- Where: in each of twelve stator slots of a 200 V servo motor, between two coils of different phases.
- Job: keep the wires from falling into the bore, and part the phases.
- Slot, radii from the shaft axis: mouth 4.1 mm wide at 48.5; behind the tooth shoes it widens to 14 at about 52; the bottom, inside its paper liner, is at 72.75.
- Free lane between the coils: 3.5 mm.
- Core length 100 mm; the coils bulge 15 mm beyond each end.
- Goes in lengthwise after winding, and is then varnished with the coils.
- Must withstand 155 °C.
- 72,000 pieces a year.

Two jobs meet in one slot, so a T section does both. Its head is 7.6 mm wide, well over the 4.1 mm mouth, and lies behind the shoes where it cannot drop into the bore. Its 0.8 mm web runs out between the coils to radius 72.65, just short of the liner, and parts the phases over the full slot depth. In a 3.5 mm lane that thin web slides past the wires easily.

The section is constant, so I draw it as a profile and saw it to length; no mould is needed. At 112 mm it stands 6 mm out of the core at each end, where neighbouring coils still face each other. Glass-filled PPS insulates, stands the temperature and is stiff enough to push in from one end. Varnish fixes it afterwards.

The model, in FreeCAD:

```python
"""Slot wedge."""

import FreeCAD as App
import Part
from FreeCAD import Vector

STATOR_D = 162
STACK_L = 100
TEETH = 12
TOOTH_W, TOOTH_FROM, SLOT_R, SHOE_W, SHOE_AT = 13, 52, 73, 22, 49.5
LINER_T = 0.25
WEDGE_T, WEDGE_W, WEDGE_LAP = 0.8, 7.6, 6


def slot_side(inset=0.0):
    """One wall of the slot after the tooth on +X: the shoe's lip, the tooth's root, and a point behind the slot's bottom."""
    return [(SHOE_AT + inset * 0.9, SHOE_W / 2 + inset * 0.5), (TOOTH_FROM + inset * 0.6, TOOTH_W / 2 + inset), (STATOR_D / 2, TOOTH_W / 2 + inset)]


def wedge_points():
    """A T about +X: its head shuts the slot's mouth behind the shoes, and its web parts the two phases."""
    turn = App.Rotation(Vector(0, 0, 1), -180 / TEETH)
    lip, root = (turn.multVec(Vector(u, v, 0)) for u, v in slot_side(LINER_T)[:2])
    edge = lip.x + (root.x - lip.x) * (WEDGE_W / 2 + lip.y) / (lip.y - root.y)
    half = [(lip.x, lip.y), (edge, -WEDGE_W / 2), (edge + WEDGE_T, -WEDGE_W / 2), (edge + WEDGE_T, -WEDGE_T / 2), (SLOT_R - LINER_T - 0.1, -WEDGE_T / 2)]
    return half + [(x, -y) for x, y in reversed(half)]


points = [Vector(x, y, 0) for x, y in wedge_points()]
profile = Part.Face(Part.makePolygon(points + points[:1]))
wedge = profile.extrude(Vector(0, 0, STACK_L + 2 * WEDGE_LAP))

result = wedge
Part.show(result)
```
